The front of a small humanoid's lower leg needs a cover that also takes the knock when the robot falls on its knees. Coordinates run from the knee's centre, y backward and z up. Inside is a sheet frame whose front web lies at y = -28.5, from z = -77 to -100, with 2.5 mm holes at x = ±9, z = -80.5 that a driver reaches from behind as long as the calf link, whose web covers them, is off.

The thigh, 50.6 mm wide, folds back by up to 110° at the knee. The ankle's pivots, at z = -135, reach x = ±23.1. The foot has a tongue 30 mm wide, 27 mm ahead of the ankle at its top, and the toes rise 45° and drop 20°. Between the pivots stands the ankle's roll servo, which pitches with the foot: its raised front, 20 mm wide, lies 18 mm ahead of them and ends 32 mm above them. The foot's yoke reaches 22.5 mm ahead. The other leg's centre is 82 mm away. No screws should show from the front. Plan for 40 a year.

This is a deep shell with a wide guard on top and a narrower calf below, open behind so that it slides on from the front. Sintered PA12 with 1.6 mm walls is tough and needs no supports inside; a fall on the knees is to be tested.

The guard is 66 mm wide, and its opening of 51.8 mm leaves 0.6 mm on each side of the thigh. Below z = -114.5 the front is cut away 44.6 mm wide, because the roll servo and the foot's yoke stand in its way, and the foot's tongue would strike it with the toes up; the flanks run on and hide the ankle's pivots. At the cut's upper edge, the servo comes within 0.24 mm of the wall with the toes 20° down. Sintering can vary by more, so this gap is to be checked on every shell, and the wall filed back inside by a few tenths where it rubs.

Two tapping screws from behind hold it in bosses with 1.7 mm pilots. Two screws in one row would let it tip, so ribs 2.4 mm wide rest on the frame's web along that row and 18 mm below it.

The model, in build123d:

```python
"""Shin shell."""

import math
from collections import namedtuple
from build123d import *

Ear = namedtuple("Ear", "u v r")  # a circle that an outline wraps; (u, v) is a corner and (u, v, r) a rounded one
THIN = 1.5
WALL = 1.6  # printed covers
PILOT = 1.7
TAPPING_L = 9.5
BOSS = 5.6  # round a tapping screw
SPAN = 20.5
THIGH_HALF = 25.3
SHIN_WEB, SHIN_WEB_Z = -27, (-77, -100)
SHIN_SCREW = (9, -80.5)
GUARD_HALF = 33
GUARD_SIDE = [(-39, 13), (5, 13), (11.5, 8.5), (14.5, 0), (12, -13), (-36, -36), (-45, -33), (-53, -11)]
SHIN_SIDE = [(-39, -12), (12, -9), (32, -43), (7, -144), (0, -148), (-8, -144), (-29.4, -115), (-44, -73), (-43, -30)]
SHIN_FRONT = [(28.2, 0), (28.2, -60), (25, -148)]
SHIN_MOUTH_Z, PROW = -114.5, 0.09
X, Y, Z = Vector(1, 0, 0), Vector(0, 1, 0), Vector(0, 0, 1)
FAR = 200
CUT = Mode.SUBTRACT


def sin(degrees):
    return math.sin(math.radians(degrees))


def flipped(points):
    return [Ear(-p.u, p.v, p.r) if isinstance(p, Ear) else (-p[0], *p[1:]) for p in points]


def whole(half):
    """A symmetric outline from its right half."""
    return [*half, *flipped(half)[::-1]]


def pairs(points):
    return [*points, *flipped(points)]


def rectangle(u0, u1, v0, v1, r=0):
    return [(u0, v0, r), (u1, v0, r), (u1, v1, r), (u0, v1, r)]


def strip(half, lo, hi):
    """A sharp rectangle, symmetric about the second axis."""
    return whole([(half, lo), (half, hi)])


def anticlockwise(points):
    area = sum(a[0] * b[1] - b[0] * a[1] for a, b in zip(points, [*points[1:], points[0]]))
    return list(points) if area >= 0 else list(points[::-1])


def outline(points):
    """A face of lines and tangent arcs, through corners, rounded corners and ears."""
    points, circles = anticlockwise(points), []
    for before, p, after in zip([points[-1], *points], points, [*points[1:], points[0]]):
        centre, r = Vector(p[0], p[1]), p[2] if len(p) > 2 else 0
        if r and not isinstance(p, Ear):
            a, b = ((Vector(q[0], q[1]) - centre).normalized() for q in (before, after))
            centre, r = centre + (a + b).normalized() * (r / sin(a.get_angle(b) / 2)), math.copysign(r, b.cross(a).Z)
        circles.append((centre, r))
    lines = []
    for (c1, r1), (c2, r2) in zip(circles, [*circles[1:], circles[0]]):
        way, lean = (c2 - c1).normalized(), max(-1, min(1, (r1 - r2) / (c2 - c1).length))
        out = way * lean + way.cross(Z) * math.sqrt(1 - lean ** 2)
        lines.append((c1 + out * r1, c2 + out * r2, Z.cross(out)))
    edges = []
    for (a, b, way), (c, _, _) in zip(lines, [*lines[1:], lines[0]]):
        if (b - a).length > 1e-5:
            edges.append(Edge.make_line(a, b))
        if (c - b).length > 1e-5:
            edges.append(Edge.make_tangent_arc(b, way, c))
    return Face(Wire(edges))


def across(axis, at):
    """The sketch plane at that place and the way its axis points. Across x a sketch is (y, z), across y (x, z), across z (x, y)."""
    plane, way = {"x": (Plane.YZ, X), "y": (Plane.XZ, Y), "z": (Plane.XY, Z)}[axis] if isinstance(axis, str) else (axis, axis.z_dir)
    return plane.offset(at * way.dot(plane.z_dir)), way


def pad(axis, lo, hi, *outlines, mode=Mode.ADD):
    """Extrudes outlines from lo to hi along an axis."""
    plane, way = across(axis, lo)
    extrude([plane * outline(points) for points in outlines], amount=hi - lo, dir=way, mode=mode)


def pocket(axis, lo, hi, *outlines):
    pad(axis, lo, hi, *outlines, mode=CUT)


def block(x0, x1, y0, y1, z0, z1, mode=Mode.ADD):
    pad("z", z0, z1, rectangle(x0, x1, y0, y1), mode=mode)


def boss(axis, lo, hi, d, centres=((0, 0),), mode=Mode.ADD):
    plane, way = across(axis, lo)
    extrude([plane * Face(Wire.make_circle(d / 2, Plane((u, v, 0)))) for u, v in centres], amount=hi - lo, dir=way, mode=mode)


def bore(axis, lo, hi, d, centres=((0, 0),)):
    boss(axis, lo, hi, d, centres, CUT)


def faceted(r, wall=0, side=(), front=(), plan=(), facets=(), prow=0):
    """A convex body within its side, front and plan outlines and further facets (three points each), with edges rounded to r.
    With wall it is the room inside. With prow the faces that look forward fall back from a middle crease at that slope."""
    planes = []
    for axis, points in (("x", side), ("y", front), ("z", plan)):
        plane, points = across(axis, 0)[0], anticlockwise(points) if points else []
        for a, b in zip(points, [*points[1:], *points[:1]]):
            a, b = plane.from_local_coords((*a, 0)), plane.from_local_coords((*b, 0))
            out = (b - a).cross(plane.z_dir).normalized()
            planes += [Plane(a, z_dir=out + X * (k * out.Y)) for k in ((prow, -prow) if prow and axis == "x" and out.Y < -0.8 else (0,))]
    core = Solid.make_box(2 * FAR, 2 * FAR, 2 * FAR, Plane((-FAR, -FAR, -FAR)))
    for plane in planes:
        core = core.split(plane.offset(-r), Keep.BOTTOM)
    for a, b, c in ([Vector(p) for p in facet] for facet in facets):
        out = (b - a).cross(c - a)
        core = core.split(Plane(a, z_dir=out * out.dot(a - core.center())).offset(-r), Keep.BOTTOM)
    return core.offset_3d([], r - wall)


EAR_X = SPAN + THIN  # outside of the leg frames

guard = dict(side=GUARD_SIDE, front=whole([(GUARD_HALF - 1, 20), (GUARD_HALF, -10), (GUARD_HALF - 2, -40)]), prow=PROW / 2)
calf = dict(side=SHIN_SIDE, front=whole(SHIN_FRONT), prow=PROW)
knee = THIGH_HALF + 0.6
with BuildPart() as room:
    add(faceted(3, WALL, **guard))
    add(faceted(4, WALL, **calf))
    boss("y", -FAR, SHIN_WEB - THIN, BOSS + 1, pairs([SHIN_SCREW]), CUT)
    pocket("y", -FAR, SHIN_WEB - THIN, *[strip(FAR, z - 1.2, z + 1.2) for z in (SHIN_SCREW[1], SHIN_WEB_Z[1] + 1.5)],  # ribs that lie on the frame's web
           *[rectangle(x - 1.2, x + 1.2, SHIN_WEB_Z[1] + 1, SHIN_WEB_Z[0]) for x, _ in pairs([SHIN_SCREW])])
with BuildPart() as shell:
    add(faceted(3, **guard))
    add(faceted(4, **calf))
    add(room.part, mode=CUT)
    block(-knee, knee, -34.5, FAR, -26, FAR, CUT)  # open to the thigh
    pocket("y", -8, FAR, whole([(x - WALL - 0.3, z) for x, z in SHIN_FRONT] + [(EAR_X + 0.3, -FAR)]))  # open behind
    block(-EAR_X - 0.3, EAR_X + 0.3, -FAR, 0, -FAR, SHIN_MOUTH_Z, CUT)
    bore("y", SHIN_WEB - TAPPING_L - 0.8, SHIN_WEB, PILOT, pairs([SHIN_SCREW]))

result = shell.part
```
